- Holds an 8 mm inductive switch upright at the end of a gripper, so that it looks down on a target in the jaw. Height must be adjustable, and the grip must not hurt the switch's thread.
- Datum: switch axis, z = 0 on the housing's shoulder, x outward. An 8.5 mm hole in the shoulder continues the axis.
- The housing wall behind is hollowed to a 34.1 mm radius, 20 wide, deepest at x -7.
- M2.5 threads in that wall, 5.4 deep, at y -6.6, z 8.3 and at y 6.6, z 4.1 and 12.5.
- Room: out to x 14, up to z 24.
- Often fitted without a switch; a key must then pass down the axis.
- Oil and coolant drips, arm movements, no other load. 600 a year.

A plain clamp does this: a block 16 mm high with an 8 mm bore, slit on one side. Two screws at y 6.6 fix the solid side to the wall. The third, at y -6.6, crosses the 1 mm slit and squeezes the outer limb onto the switch. The switch can thus be moved without loosening the bracket. Without a switch the third screw has nothing to squeeze, and arm movements could shake it out. It must therefore go in with low-strength threadlocker, turned only until its head touches.

The back is curved to the wall's 34.1 mm radius, so the bracket beds in the hollow and cannot turn. Its width of 19.8 mm just enters the 20 mm hollow.

The screw holes and their head recesses leave at least 1 mm to the bore. Heads sink 3 mm into the front, and M2.5 x 14 screws then reach about 4.6 mm into the wall.

Acetal bends at the slit without cracking, is soft on the switch's thread and stands oil. Six hundred a year are milled from bar without a mould.

The part in FreeCAD (millimetres):

```python
"""Sensor bracket. Its origin is on the switch axis at the underside, which sits 0.3 above the housing's shoulder."""

import FreeCAD as App
import Part
from FreeCAD import Vector

DOWN = Vector(0, 0, -1)
LEFT = Vector(-1, 0, 0)
SIDES = (1, -1)
LEAD, EDGE = 0.3, 0.3  # lead-in of holes, break of edges
NECK_L = 81
SCALLOP_W, SCALLOP_DEPTH = 20, 1.5
SCALLOP_R = (SCALLOP_W**2 / 4 + SCALLOP_DEPTH**2) / (2 * SCALLOP_DEPTH)
SCALLOP_X = NECK_L / 2 - SCALLOP_DEPTH + SCALLOP_R
PROBE_X = 46
PROBE_D = 8
BRACKET_X, BRACKET_W, BRACKET_Z, BRACKET_H, BRACKET_R, SLIT_W = 52, 19.8, 31.3, 16, 0.8, 1
BRACKET_SCREW_Y = 6.6
BRACKET_PITCH = 8.4
BRACKET_CLEAR = 2.8
BRACKET_BORE = 5
BRACKET_SINK = 3


def bracket_spots(x, z=BRACKET_Z + BRACKET_H / 2, side=1):
    """The clamp screw, which crosses the slit, then the two fixing screws."""
    return [Vector(side * x, -side * BRACKET_SCREW_Y, z), *[Vector(side * x, side * BRACKET_SCREW_Y, z + s * BRACKET_PITCH / 2) for s in SIDES]]


def bore(piece, spots, way, d, depth, lead=0.0):
    """Cuts flat-bottomed holes from the piece, with a 45 degree lead-in or countersink."""
    for spot in spots:
        piece = piece.cut(Part.makeCylinder(d / 2, depth, spot, way))
        if lead:
            piece = piece.cut(Part.makeCone(d / 2 + lead, d / 2, lead, spot, way))
    return piece


def bracket_block():
    block = Part.makeBox(PROBE_D + BRACKET_X - PROBE_X, BRACKET_W, BRACKET_H, Vector(-PROBE_D, -BRACKET_W / 2, 0))
    scallop = Part.makeCylinder(SCALLOP_R, BRACKET_H, Vector(SCALLOP_X - PROBE_X, 0, 0))
    block = block.common(scallop).Solids[0]
    uprights = [e for e in block.Edges if abs(e.CenterOfMass.z - BRACKET_H / 2) < 0.001]
    return block.makeFillet(BRACKET_R, uprights)


screws = bracket_spots(BRACKET_X - PROBE_X, BRACKET_H / 2)
bracket = bracket_block()
bracket = bracket.makeChamfer(EDGE, [e for e in bracket.Edges if e.CenterOfMass.z > BRACKET_H - 0.001])
bracket = bore(bracket, [Vector(0, 0, BRACKET_H)], DOWN, PROBE_D, BRACKET_H, LEAD)
bracket = bracket.cut(Part.makeBox(SLIT_W, BRACKET_W, BRACKET_H, Vector(-SLIT_W / 2, -BRACKET_W, 0)))
bracket = bore(bracket, screws, LEFT, BRACKET_CLEAR, BRACKET_W)
bracket = bore(bracket, screws, LEFT, BRACKET_BORE, BRACKET_SINK)

result = bracket
Part.show(result)
```
